A metronome's pendulum needs its lower weight: 12 g, centred 24.3 mm below the pivot. A second weight above nearly balances it, so an error of 1% in your part's moment shifts the slowest tempo by 6%. The finished pendulum must also hang plumb. Plan for both to be corrected on each unit, after assembly.

The rod is steel strip, 3 × 0.8 mm. Its lower end is a round eye, 6 mm across with a 2.5 mm hole, centred at that same 24.3 mm. The rod's back lies 5.4 mm in front of the tempo plate.

Room: the case's floor is scooped to 33.8 mm radius about the pivot, and a fixed bridge fills the first 13 mm. Keep between 2 and 12 mm in front of the plate. The bob is seen from the front and swings all the time, so it may never work loose. We need 100,000 a year.

Twelve grams in so small a space asks for a dense metal that casts to shape, so the bob is die-cast zinc. It is a rounded block, 22 × 15.3 × 7 mm. Its farthest point is 32.2 mm from the pivot, which clears the floor by 1.6 mm.

The back has a pocket 3 mm deep for the rod's eye, with 0.1 mm of clearance all round, and a slot for the strip above it. A cast stud stands through the eye and is peened over to a 3.8 mm head. The slot keeps the bob from turning on the stud, and the front stays smooth.

Casting can't hold the moment closely enough, so the trim is done by drill. Two 4 mm holes go into the back, 7 mm to either side of the middle, nominally 2.4 mm deep. Together they remove about 0.5 g, or 4%. Deeper or shallower holes set the tempo, and a difference between them brings the pendulum plumb.

CAD program (CadQuery, mm):

```python
"""Bob. Its origin is at its middle, on the floor of the pocket that takes the rod's eye."""

import math

import cadquery as cq

ROD_W = 3
ROD_T = 0.8
EYE_D = 6
EYE_HOLE = 2.5
TRIM_X, TRIM_D, TRIM_DEPTH = 7, 4, 2.4  # the bob's back is drilled 0 to 4 deep, until the pendulum is in time and hangs plumb
SLOT_W = ROD_W + 0.1
BOB_W = 22
BOB_H = 15.3
BOB_T = 7
BOB_POCKET = 3
PLAY = 0.1


def turned(points):
    """A solid of revolution about z through (radius, z) points."""
    return cq.Workplane("XZ").polyline(points).close().revolve(360, (0, 0, 0), (0, 1, 0))


def drilled(d, depth, sink=0):
    """A blind hole that runs up from z = 0 and ends in the drill's point; its mouth may be countersunk."""
    mouth = [(sink / 2, 0), (d / 2, (sink - d) / 2)] if sink else [(d / 2, 0)]
    return turned([(0, 0), *mouth, (d / 2, depth), (0, depth + 0.3 * d)])


def stud(d, length, head_d, head_h, staked):
    """A stud that stands down from z = 0: peened over beyond its length, or as cast with the same volume."""
    if staked:
        return turned([(0, 0), (0, -length - head_h), (head_d / 2, -length - head_h), (head_d / 2, -length), (d / 2, -length), (d / 2, 0)])
    length += head_h * (head_d / d) ** 2
    return turned([(0, 0), (0, -length), (d / 2, -length), (d / 2, 0)])


def bob_body():
    return (
        cq.Workplane("XY", origin=(0, 0, -BOB_POCKET))
        .slot2D(BOB_W, BOB_H)
        .extrude(BOB_T, taper=1)
        .faces(">Z")
        .edges()
        .fillet(0.5)
    )


staked = True
drill = True

# The pocket and the slot widen towards the back
eye_r = EYE_D / 2 + PLAY
eye_back_r = eye_r + BOB_POCKET * math.tan(math.radians(3))
eye_pocket = turned([(0, 0), (0, -BOB_POCKET), (eye_back_r, -BOB_POCKET), (eye_r, 0)])

slot_x = SLOT_W / 2
slot_back_x = slot_x + BOB_POCKET * math.tan(math.radians(2))
rod_slot = (
    cq.Workplane("XZ")
    .polyline([(-slot_x, 0), (-slot_back_x, -BOB_POCKET), (slot_back_x, -BOB_POCKET), (slot_x, 0)])
    .close()
    .extrude(-BOB_H)
)

bob = (
    bob_body()
    .cut(eye_pocket)
    .cut(rod_slot)
    .union(stud(EYE_HOLE - PLAY / 2, ROD_T, 3.8, 0.7, staked))
)
if drill:
    for x in (-TRIM_X, TRIM_X):
        bob = bob.cut(drilled(TRIM_D, TRIM_DEPTH).translate((x, 0, -BOB_POCKET)))

result = bob
```
